The arm of a folding camping chair needs a straight member between its front fitting and its rear hinge. Distances run backward from the front leg's axis. The front fitting has a round socket of 20.2 mm from 36 to 62 mm, with a 5 mm cross rivet at 50 mm. The rear hinge has two cheeks 20.7 mm apart and a parallel 5 mm rivet at 368 mm, about which the arm tips. The post's axis is at 400 mm, and a band of 16.5 mm radius round it must be able to pass while the arm hangs, tipped 86° down. The hinge's hub, of 14 mm radius, sits round the post from 5.5 mm above the level arm's axis. An adult may lean on the middle with 250 N, carried at the front leg and the rear rivet, and the folding frame pushes along the arm with 100 N. It should be light and stand rain. 40,000 are needed a year.

Leaning is the load that counts: 250 N in the middle of 368 mm gives 250 x 368 / 4 = 23 N m. A 20 mm tube fits socket and cheeks. With a 1 mm wall its section modulus is 270 mm³, so the stress is 85 MPa, well within aluminium 6061-T6. The 100 N along it adds less than 2 MPa. The tube weighs about 56 g.

It is 347 mm long. The front end stops at the bottom of the socket. The rear end runs 15 mm past its rivet, which narrows the gap to the post where a finger could go. While the arm hangs, this end stays 21 mm from the post's axis and leaves the band 4.5 mm to pass. As the arm tips, the end's corner swings 18 mm from the rivet and clears the hinge's hub by 0.8 mm, so the tail can't be much longer.

Two 5.2 mm holes, 14 and 332 mm from the front end, lie in one plane, so one jig drills both. The tube is sawn square from stock and anodised against rain and wear.

The model, in CadQuery:

```python
"""Arm tube, along z from its front end, which lies 36 mm behind the front leg's axis."""

import cadquery as cq

SPAN = 400  # between leg axes, in width and in depth
TUBE_D = 20
ARM_WALL = 1
RIVET_D = 5
PLAY = 0.2  # of a rivet in its hole
HINGE_OUT = 32
ARM_SEAT = 36
ARM_RIVET_Y = 50
ARM_TAIL = 15  # beyond the hinge rivet, so that no finger gets between tube and hinge
ARM_L = SPAN - HINGE_OUT + ARM_TAIL - ARM_SEAT
ARM_HOLES = (ARM_RIVET_Y - ARM_SEAT, ARM_L - ARM_TAIL)

arm = cq.Workplane("XY").circle(TUBE_D / 2).circle(TUBE_D / 2 - ARM_WALL).extrude(ARM_L)

rivet_holes = (
    cq.Workplane("YZ")
    .pushPoints([(0, z) for z in ARM_HOLES])
    .circle((RIVET_D + PLAY) / 2)
    .extrude(TUBE_D, both=True)
)

result = arm.cut(rivet_holes)
```
